One of two debris baskets in a pool cleaner. Dirty water rises into it and leaves through filter cloth toward the pump. Origin: mid-machine on the floor; y is negative toward this end, z up.

- Stands on the body's floor at z 122.6, between guide ribs 291 apart.
- Inlet nozzle, about 148 x 18 outside, centred at (−40, −94). Its top moves between z 116 and 126.
- A silicone flap shuts the inlet, on three 3.9 plugs at x −100, −40 and 20, y −113.
- The lid's foam seal follows a crown, 288 high in the middle, with radii of 255 along and 560 across. The rim must end 7.1 below it.
- A lip under the lid stands behind the rim at y −75, and another in front of it at y −168.5.
- Pump at y 0: a clogged cloth pushes the back wall toward it with 180 N.
- Holds at least 2 litres; lifted out by fingers.
- 40,000 a year.

The clogged cloth sets the structure. 180 N would bow a 2 mm wall about 290 mm long, so three upright ribs behind it carry the load down to the floor and up to the lid's lip. The middle rib ends in a 60 mm ledge to lift the basket by.

The back and both ends are open grids for the cloth; the front is closed, and the lid's front lip keeps the same suction from bowing its rim outward. The inside measures about 288 x 84 x 113 mm, or 2.7 litres.

A snout under the floor slides over the nozzle with about 0.3 mm of play and still covers its top when the nozzle is set low. Short ribs under the floor serve as feet, and three 4 mm holes take the flap's plugs. The rim is cut to the crown, so it meets the seal evenly.

PP is light and easy to rinse. The basket is injection moulded, with walls leaning 1.5 degrees for release; three slides form the grids.

CAD program (build123d, mm):

```python
"""Basket."""

import math
from functools import cache
from build123d import *

WALL = 2.6
DRAFT = 1.0
RIB_DRAFT = 0.6
CUT, KEEP = Mode.SUBTRACT, Mode.INTERSECT
XY, YZ, XZ = Plane.XY, Plane.YZ, Plane.XZ
INTAKE_AT = (-40, -94)
INTAKE_L = 150
INTAKE_W = 20
INTAKE_TOP = 116
SEAM_Z = 160
BODY_Z = 120
SKIRT_PLAN, SKIRT_DRAFT = (215, 197, 490, 1400, 38), 1.5  # the lid's skirt leans in by 1.5 degrees toward its top
CROWN_Z, CROWN_ALONG, CROWN_ACROSS, CROWN_EDGE = 288, 255, 560, 11
BASKET_PLAN = [(148, -75.8, 6), (148, -168, 22), (-148, -168, 22), (-148, -75.8, 6)]  # at BASKET_TOP
BASKET_Z = 127
BASKET_TOP = 258
BASKET_DRAFT = 1.5
BASKET_WALL = 2
BASKET_GAP = 7.1
BASKET_RIBS, BASKET_RIB_Y, BASKET_GRIP = [(-75, 122), (0, 128), (75, 122)], -65, 60  # (x, height) of each rib
FLAP_PLUGS = [(-60, -19), (0, -19), (60, -19)]


def both(half):
    """The whole of an outline that is symmetric about its first coordinate."""
    return list(half) + [(-p[0], *p[1:]) for p in reversed(half) if p[0]]


def outline(corners, grow=0.0):
    """A closed wire through corners (u, v) or (u, v, radius), moved outward by grow."""
    points = [Vector(*c[:2]) for c in corners]
    turn = math.copysign(1, sum(a.cross(b).Z for a, b in zip(points, points[1:] + points[:1])))
    ends = []
    for k, (p, c) in enumerate(zip(points, corners)):
        a, b = (p - points[k - 1]).normalized(), (points[(k + 1) % len(points)] - p).normalized()
        bend = math.atan2(a.cross(b).Z, a.dot(b))
        if abs(bend) < 1e-6:
            continue
        out = Vector(a.Y + b.Y, -a.X - b.X).normalized() * turn
        p, convex = p + out * (grow / math.cos(bend / 2)), math.copysign(1, bend * turn)
        r = max(c[2] + convex * grow, 0.4) if len(c) > 2 else 0
        reach = r * math.tan(abs(bend) / 2)
        ends.append((p - a * reach, p - out * (convex * r * (1 / math.cos(bend / 2) - 1)), p + b * reach, r, b))
    edges = []
    for (start, middle, end, r, way), following in zip(ends, ends[1:] + ends[:1]):
        assert (following[0] - end).dot(way) > 0, f"the radii overlap at {middle}"
        if r:
            edges.append(Edge.make_three_point_arc(start, middle, end))
        edges.append(Edge.make_line(end, following[0]))
    return Wire(edges)


def prism(plane, corners, start, end, grow=0.0, draft=0.0):
    """An outline drawn out along the plane's normal; it narrows from start to end by the draft."""
    first = plane.offset(start) * outline(corners, grow)
    if not draft:
        return Solid.extrude(Face(first), plane.z_dir * (end - start))
    return Solid.make_loft([first, plane.offset(end) * outline(corners, grow - abs(end - start) * slope(draft))], ruled=True)


def slope(degrees):
    return math.tan(math.radians(degrees))


def plan(sizes, z, inset=0.0):
    """Two side arcs, two end arcs and four round corners at height z."""
    a, b, side, end, corner = (v - inset for v in sizes)
    p, q = Vector(a - side, 0), Vector(0, b - end)
    gap = (q - p).length
    along = ((side - corner) ** 2 - (end - corner) ** 2 + gap**2) / (2 * gap)
    way = (q - p) / gap
    centre = p + way * along + Vector(-way.Y, way.X) * math.sqrt((side - corner) ** 2 - along**2)
    u, v = (centre - p).normalized(), (centre - q).normalized()
    at = lambda way, i, j: Vector(i * (centre.X + corner * way.X), j * (centre.Y + corner * way.Y), z)
    m, arc = (u + v).normalized(), Edge.make_three_point_arc
    return Wire([e for s in (1, -1) for e in (
        arc(at(u, s, -s), (s * a, 0, z), at(u, s, s)), arc(at(u, s, s), at(m, s, s), at(v, s, s)),
        arc(at(v, s, s), (0, s * b, z), at(v, -s, s)), arc(at(v, -s, s), at(m, -s, s), at(u, -s, s)))])


def cone(plane, at, start, end, d, draft=0.0):
    """A pin, boss or hole along the plane's normal, d across at its start; it narrows toward its end by the draft."""
    seat = Plane(plane.from_local_coords((*at, start)), x_dir=plane.x_dir, z_dir=plane.z_dir * math.copysign(1, end - start))
    length = abs(end - start)
    return Solid.make_cone(d / 2, d / 2 - length * slope(draft), length, seat) if draft else Solid.make_cylinder(d / 2, length, seat)


def oblong(length, width, radius=0.0, at=(0, 0)):
    """The corners of a rectangle."""
    return [(at[0] + i * length / 2, at[1] + j * width / 2, *[radius][:bool(radius)]) for i, j in ((1, 1), (-1, 1), (-1, -1), (1, -1))]


def polar(radius, degrees):
    return radius * math.cos(math.radians(degrees)), radius * math.sin(math.radians(degrees))


@cache
def dome(inset=0.0, under=None):
    """The machine's crowned outside and its skirt, moved inward by inset; the rim is cut to it. under: the crown's own inset."""
    axis = Axis((0, 0, CROWN_Z - CROWN_ACROSS), (0, 1, 0))
    centre, radius = CROWN_Z - CROWN_ALONG, CROWN_ALONG - (under or inset)
    y, z = polar(radius, 30)
    with BuildPart() as shape:
        with BuildSketch(YZ):
            with BuildLine():
                Bezier((-y, centre + z), (0, centre + 2 * radius), (y, centre + z), weights=(1, 0.5, 1))  # an arc of 120 degrees
                Polyline((y, centre + z), (y, 80), (-y, 80), (-y, centre + z))
            make_face()
        add(revolve(axis=axis, revolution_arc=60, mode=Mode.PRIVATE).rotate(axis, -30))
        add(Solid.make_loft([plan(SKIRT_PLAN, z, inset + (z - SEAM_Z) * slope(SKIRT_DRAFT)) for z in (150 - inset, 300)], ruled=True), mode=KEEP)
        fillet(shape.faces().sort_by(Axis.Z)[-1].edges(), CROWN_EDGE - inset)
    return shape.part.solid()


def basket_form(inset=0.0):
    return prism(XY, BASKET_PLAN, BASKET_TOP + 30 + inset, BASKET_Z + inset, (30 + inset) * slope(BASKET_DRAFT) - inset, BASKET_DRAFT)


def basket_wall(side):
    """The outer face of the basket's back (0) or of one of its ends (1, -1), with y upward from the floor."""
    lean, back = math.radians(BASKET_DRAFT), (BASKET_TOP - BASKET_Z) * slope(BASKET_DRAFT)
    way, reach = (Vector(side, 0), BASKET_PLAN[0][0]) if side else (Vector(0, 1), BASKET_PLAN[0][1])
    origin = way * (reach - back) + Vector(0, -116 * abs(side), BASKET_Z)
    return Plane(origin, x_dir=Vector(0, 0, 1).cross(way), z_dir=way * math.cos(lean) - Vector(0, 0, math.sin(lean)))


BACK_PANEL = both([(0, 5), (140, 5, 2), (140, 113, 2), (0, 142, 300)])
END_PANEL = [(-27, 5, 2), (27, 5, 2), (27, 86, 2), (-27, 86, 2)]


def basket_windows(side):
    """The openings of the basket's grid, in the plane of that wall."""
    with BuildSketch() as grid:
        add(Face(outline(END_PANEL if side else BACK_PANEL, -5)))
        with Locations(*([(0, 46)] if side else [(0, 52), (0, 98)])):
            Rectangle(300, 6 if side else 8, mode=CUT)
        if not side:
            with Locations(*((x, 0) for x, _ in BASKET_RIBS)):
                Rectangle(10, 300, mode=CUT)
            with Locations((0, 128)):
                Rectangle(84, 60, mode=CUT)
    return grid.sketch


def rib_outlines(grow=0.0):
    """The ribs on the basket's back, in that wall's plane; the middle one ends in a ledge to lift the basket by."""
    t, grip = 1 + grow, BASKET_GRIP / 2 + grow
    ends = [[(t, top - 2 - grow), (grip, top - 2 - grow), (grip, top + grow)] if not x else [(t, top + grow)] for x, top in BASKET_RIBS]
    return [[(x + u, v) for u, v in both([(t, 9 - grow), *end])] for (x, _), end in zip(BASKET_RIBS, ends)]


mouth = oblong(INTAKE_L, INTAKE_W, 4, INTAKE_AT)
with BuildPart() as basket:
    add(basket_form())
    add(basket_form(BASKET_WALL), mode=CUT)
    add(prism(XY, oblong(320, 110, at=(0, -120)), 175, 300) - dome(BASKET_GAP), mode=CUT)
    for side in (0, 1, -1):
        extrude(basket_wall(side).offset(1) * basket_windows(side), BASKET_WALL + 2, dir=(-side, abs(side) - 1, 0), mode=CUT)
    # Ribs carry the suction on the back wall to the floor and to the lid's lip
    add([prism(XZ, [(x, BASKET_Z + v) for x, v in rib], 81, -BASKET_RIB_Y, draft=DRAFT) - basket_form(BASKET_WALL / 2) for rib in rib_outlines()])
    # The snout over the intake, feet, and holes for the flap
    add(prism(XY, mouth, BASKET_Z + 1, INTAKE_TOP - 8, 1.9, RIB_DRAFT))
    add(prism(XY, mouth, INTAKE_TOP - 9, BASKET_Z + 3, -0.6, RIB_DRAFT), mode=CUT)
    add([prism(XY, oblong(1.8, 40, at=(x, -135)), BASKET_Z + 1, BODY_Z + WALL, draft=DRAFT) for x in (-115, -20, 20, 115)])
    add([prism(XY, oblong(1.8, 30, at=(s * 138, -100)), BASKET_Z + 1, BODY_Z + WALL, draft=DRAFT) for s in (-1, 1)])
    add([cone(XY, (INTAKE_AT[0] + x, INTAKE_AT[1] + y), BASKET_Z - 1, BASKET_Z + 3, 4) for x, y in FLAP_PLUGS], mode=CUT)

result = basket.part
```
